- Joins a rotor's yoke to the centrifuge's drive head. Datum: lower face, z = 0, on the rotor axis.
- Yoke: beam 31 mm wide along x, with a 41.3 mm round recess whose roof is at z = 48. Four M3 screws at (±12, ±11.5) reach 5 mm below it.
- An 11.98 mm centring spigot comes down the axis to z = 37. An 11 mm plunger collar passes below it.
- Locking sleeve: 31.98 mm spigot, from below up to z = 19. Its flange bears on z = 0, with four M4 screws on a 42 mm circle at 45°, reaching 6.5 mm in.
- Drive head: pawls need a 32 mm chamber up to z = 28. Two pins at y = ±9.5 need 4.5 mm holes, 6 mm deep, above that.
- Swinging buckets on both sides in y: walls at |y| = 22 above z = 26, latches in to |y| = 17.4 at z = 45.
- Autoclaved at 121 °C; 1,500 a year.

Nearly every face is round about one axis, so I turn the hub from 303 stainless, which cuts freely and stands washing. The 32 mm bore for sleeve and pawls and the 12 mm bore for the spigot are cut on that axis, because together they centre the rotor.

Outside it is a bell: 51.5 mm across at the foot, to give the M4 threads a wall, tapering to 41 mm between z = 15 and 31. A full round would hit the buckets, so each side is milled to a sloping flat. The flats start about 15 mm up and close in to 15.5 mm from the axis at the top, flush with the beam.

The M3 threads are 6.5 mm deep and the M4 threads 8 mm, for screws that enter 5 and 6.5 mm. The drive pins' recesses have 0.5 mm chamfers, so that the pins find them.

The part in CadQuery (millimetres):

```python
"""Hub."""

import cadquery as cq
from math import cos, radians, sin, tan

QUARTERS = [(1, 1), (-1, 1), (-1, -1), (1, -1)]
HANDLE_BOLTS = [(sx * 12, sy * 11.5) for sx, sy in QUARTERS]
PITCH = {3: 0.5, 4: 0.7, 6: 1}
SLEEVE_D = 32
SLEEVE_PCD = 42
SLEEVE_BOLTS = [(SLEEVE_PCD / 2 * cos(radians(a)), SLEEVE_PCD / 2 * sin(radians(a))) for a in range(45, 360, 90)]
HUB_D, HUB_TOP_D, HUB_H, TAPER_FROM, TAPER_TO = 51.5, 41, 48, 15, 31
HUB_TAP = 6.5  # the handle's screws pass through the beam and clamp it to the hub
FLAT = [(14, HUB_H + 11), (17.7, 32), (20.5, 23.5), (31.5, 6)]  # (y, z): room for the swinging buckets
FLAT_R = 10
CHAMBER_H, SLEEVE_TAP = 28, 8  # room for the drive head's pawls
DRIVE_D, DRIVE_Y, DRIVE_DEPTH = 4.5, 9.5, 6  # recesses for the drive head's two pins
SPIGOT_D = 12
EDGE = 0.5
HUB_OUT = [(HUB_D / 2 - EDGE, 0), (HUB_D / 2, EDGE), (HUB_D / 2, TAPER_FROM), (HUB_TOP_D / 2, TAPER_TO), (HUB_TOP_D / 2, HUB_H)]
HUB_IN = [(SPIGOT_D / 2 + EDGE, HUB_H), (SPIGOT_D / 2, HUB_H - EDGE), (SPIGOT_D / 2, CHAMBER_H), (SLEEVE_D / 2, CHAMBER_H), (SLEEVE_D / 2, EDGE), (SLEEVE_D / 2 + EDGE, 0)]


def turned(outside, inside=None):
    """A body of revolution about Z; solid to the axis unless it has an inside."""
    profile = outside + (inside or [(0, outside[-1][1]), (0, outside[0][1])])
    return cq.Workplane("XZ").polyline(profile).close().revolve(360, (0, 0, 0), (0, 1, 0))


def tap_drill_depth(d, depth):
    """To the point of the drill for a blind thread."""
    return depth + 3 * PITCH[d] + (d - PITCH[d]) / 2 / tan(radians(70))


def tapped(d, depth):
    """A blind tapped hole, down from z = 0: the thread at its major diameter, then the tap drill's run-on and point."""
    core = (d - PITCH[d]) / 2
    return turned([(d / 2, 0), (d / 2, -depth), (core, -depth), (core, -depth - 3 * PITCH[d])], [(0, -tap_drill_depth(d, depth)), (0, 0)])


def flat_cut():
    """What the mill takes off the +y side of the hub."""
    return (
        cq.Workplane("YZ")
        .polyline(FLAT + [(HUB_TOP_D, FLAT[-1][1]), (HUB_TOP_D, FLAT[0][1])])
        .close()
        .extrude(HUB_D, both=True)
        .edges(cq.selectors.NearestToPointSelector((0, *FLAT[1])) + cq.selectors.NearestToPointSelector((0, *FLAT[2])))
        .fillet(FLAT_R)
    )


hub = turned(HUB_OUT, HUB_IN)

flat = flat_cut()
hub = hub.cut(flat).cut(flat.mirror("XZ"))

handle_tap = tapped(3, HUB_TAP).translate((0, 0, HUB_H))
for x, y in HANDLE_BOLTS:
    hub = hub.cut(handle_tap.translate((x, y, 0)))

sleeve_tap = tapped(4, SLEEVE_TAP).rotate((0, 0, 0), (1, 0, 0), 180)
for x, y in SLEEVE_BOLTS:
    hub = hub.cut(sleeve_tap.translate((x, y, 0)))

drive_recess = turned([(DRIVE_D / 2 + EDGE, 0), (DRIVE_D / 2, EDGE), (DRIVE_D / 2, DRIVE_DEPTH)])
for y in (DRIVE_Y, -DRIVE_Y):
    hub = hub.cut(drive_recess.translate((0, y, CHAMBER_H)))

result = hub
```
